- Main side plate of a panel clamp's fixed frame: it guides the sliding hook and joins the clamp to the gripper's beam.
- Datum: rear face of the jaw plate (x = 0, rearward positive), level with the gripped panel's top edge (z = 0). The jaw plate is welded across the part's front end.
- Two size 30 rails (28 mm wide, 334 mm long, M8 every 80 mm) run from x = 0 at z = −55 and −225.
- Beam flange, on the other face: M12 at 85/−263, 85/−183, 259/−247 and 259/−180.
- Drive plate against the rear end, x = 334: screws at z = −95 and −165.
- A 25.4 mm tie bar crosses at 133/97.
- A rubber stop, 15 mm high, rests on the panel's edge at x = −49.
- A servo drive sits on the beam side at 71/10 (M4, 122 mm apart); the hook's sensor lead passes at 43/−165.
- The drive's housing: a tray of 1.9 mm sheet, welded to the beam side from x = −65 to 151 and z = −80 to 80; two M6 spacers at −27/65 and 128/−22; a lid on the top edge, z = 94, with M6 screws at x = −27 and 73.
- Grip 9 kN; half of a 600 kg panel.
- 120 a year.

The rails decide this part: they must lie parallel and flat, on a plate that is also welded. It is 19.05 mm S355, laser-cut to 401 × 414 mm.

The rail seats are milled 1.5 mm deep and 36 mm wide, and each rail is pushed against the seat's lower shoulder. They run out at the front, where the jaw later stands, so they are milled before welding. The jaw's weld lies across their end and doesn't bow them. But the rails start right at the jaw plate, and a fillet there would keep them from seating. With the clamp wide open, the hook's rail blocks, 60 mm wide, also come within 2 mm of the jaw plate, only 4.5 mm off this plate's face. So on the rail side the weld is left out over 70 mm at each rail, z = −90 to −20 and −260 to −190, which leaves 5 mm on each side of the blocks. 142 mm of weld remain there, and the grip presses the jaw onto this plate anyway. The housing tray needs only short, thin welds; they stay off the back of the upper seat, z = −69 to −33. Welds aren't modelled, so a comment at the seats gives both limits, and they belong on the welding drawing. Two 9 mm holes hold the plate on the mill. Under the seats 17.5 mm remain, over twice the diameter of the M8 rail screws.

A nose reaches 67 mm ahead of the jaw's rear face and carries the panel's edge stop in an M8 thread. An ear at the top takes the tie bar. M6 threads in the rear edge hold the drive plate, so the screw's pull goes straight along the plate. The seats lie on one face only, which makes the plate left-handed.

The part in CadQuery (millimetres):

```python
"""Clamp inner plate left."""

import cadquery as cq

T6 = 6.35
T13 = 12.7
T19 = 19.05
FACED = 1.5
PITCH = {3: 0.5, 4: 0.7, 5: 0.8, 6: 1, 8: 1.25, 10: 1.5, 12: 1.75, 16: 2}
CLEAR = {3: 3.4, 4: 4.5, 5: 5.5, 6: 6.6, 8: 9, 10: 11, 12: 13.5, 16: 17.5}
UNIT_HOLES = 122
BUFFER_H = 15
RAIL_W = 28
RAIL_PITCH = 80
RAIL_SEAT = 36
BLOCK = (120, 60, 45)
FLANGE_BOLTS = [(-378, 462), (-378, 542), (-204, 478), (-204, 545)]
PANEL_X = -490
PANEL_Z = 725
THICKNESSES = (75, 250)
OPENINGS = (THICKNESSES[0] - 10, THICKNESSES[1] + 25)  # between the pads: room to squeeze the thinnest panel, and to go over the thickest
RUBBER_T = 8
JAW_X = PANEL_X + RUBBER_T + T6
FRAME_X = JAW_X + T13
TAIL_L = BLOCK[0] + 4  # a hook's tail ends the stroke, before its blocks meet anything
CLAMP_RAIL, CLAMP_RAILS = OPENINGS[1] - OPENINGS[0] + TAIL_L, (500, 670)
CLAMP_END = FRAME_X + CLAMP_RAIL
CLAMP_FIXTURE = [(-400, 600), (-190, 600)]
CLAMP_DRIVE_SCREWS = (560, 630)
TIE_BAR = (-330, 822)
TIE_D = 25.4
LID_Z = 819
HOUSING_POSTS, LID_SCREWS_X, EDGE_STOP_X = [(-490, 790), (-335, 703)], (-490, -390), -512
CLAMP_DRIVER = (-392, 735)
CELL_PORT = (-420, 560)


def rail_holes(length):
    count = int((length - 40) // RAIL_PITCH) + 1
    return [RAIL_PITCH * (k - (count - 1) / 2) for k in range(count)]


def tapped(d, depth, point, way):
    """A blind thread, drilled three pitches deeper; way points out of the metal."""
    core, floor = round(d - PITCH[d], 1) / 2, depth + 3 * PITCH[d]
    body = (
        cq.Workplane("XZ")
        .polyline([(0, 0), (d / 2, 0), (d / 2, -depth), (core, -depth), (core, -floor), (0, -floor - 0.6 * core)])
        .close()
        .revolve(360, (0, 0, 0), (0, 1, 0))
    )
    return body.val().moved(cq.Plane(point, (0, 0, 1), way).location)


def make_clamp_inner_plate():
    """Its rail seats run out where the jaw stands, so they are milled first; the jaw's weld lies across its end, leaves the seats free and doesn't bow them.

    Drawn in the robot's side view: the brief's datum lies at x = -462.95, y = 725, and the brief's z runs along y. The left plate's beam side is at z = 0.
    """
    x, z = TIE_BAR
    nose = PANEL_Z + BUFFER_H
    # Corners (x, y, radius)
    outline = [
        (FRAME_X, 428, 4), (-222, 428, 10), (CLAMP_END, 482, 0), (CLAMP_END, 690, 6),
        (x + 24, 730, 20), (x + 24, z + 20, 18), (x - 22, z + 20, 14), (x - 22, LID_Z, 0),
        (-530, LID_Z, 8), (-530, nose, 3), (FRAME_X, nose, 6),
    ]
    plate = cq.Workplane("XY").polyline([(px, py) for px, py, _ in outline]).close().extrude(T19)
    for px, py, r in outline:
        if r:
            plate = plate.edges(cq.selectors.NearestToPointSelector((px, py, T19 / 2))).fillet(r)

    # Welding: on the rail side the jaw's weld is left out at y = 465 to 535 and 635 to 705, for rails and blocks;
    # on the beam side the tray's welds stay off the back of the upper seat, y = 656 to 692.
    for height in CLAMP_RAILS:
        seat = cq.Workplane("XY", origin=(FRAME_X, height - RAIL_W / 2, T19 - FACED)).box(
            CLAMP_RAIL, RAIL_SEAT, FACED, centered=False
        )
        plate = plate.cut(seat)

    for d, points in [
        (8, [(FRAME_X + CLAMP_RAIL / 2 + a, height) for a in rail_holes(CLAMP_RAIL) for height in CLAMP_RAILS]),
        (12, FLANGE_BOLTS),
        (CLEAR[8], CLAMP_FIXTURE),
        (TIE_D + 0.6, [TIE_BAR]),
        (6, HOUSING_POSTS),
        (4, [(CLAMP_DRIVER[0] + s * UNIT_HOLES / 2, CLAMP_DRIVER[1]) for s in (-1, 1)]),
        (14, [CELL_PORT]),  # for the load cell's lead
    ]:
        plate = plate.cut(cq.Workplane("XY").pushPoints(points).circle(d / 2).extrude(T19))

    for height in CLAMP_DRIVE_SCREWS:
        plate = plate.cut(tapped(6, 18, (CLAMP_END, height, T19 / 2), (1, 0, 0)))
    for screw_x in LID_SCREWS_X:
        plate = plate.cut(tapped(6, 12, (screw_x, LID_Z, T19 / 2), (0, 1, 0)))
    return plate.cut(tapped(8, 12, (EDGE_STOP_X, nose, T19 / 2), (0, -1, 0)))


result = make_clamp_inner_plate()
```
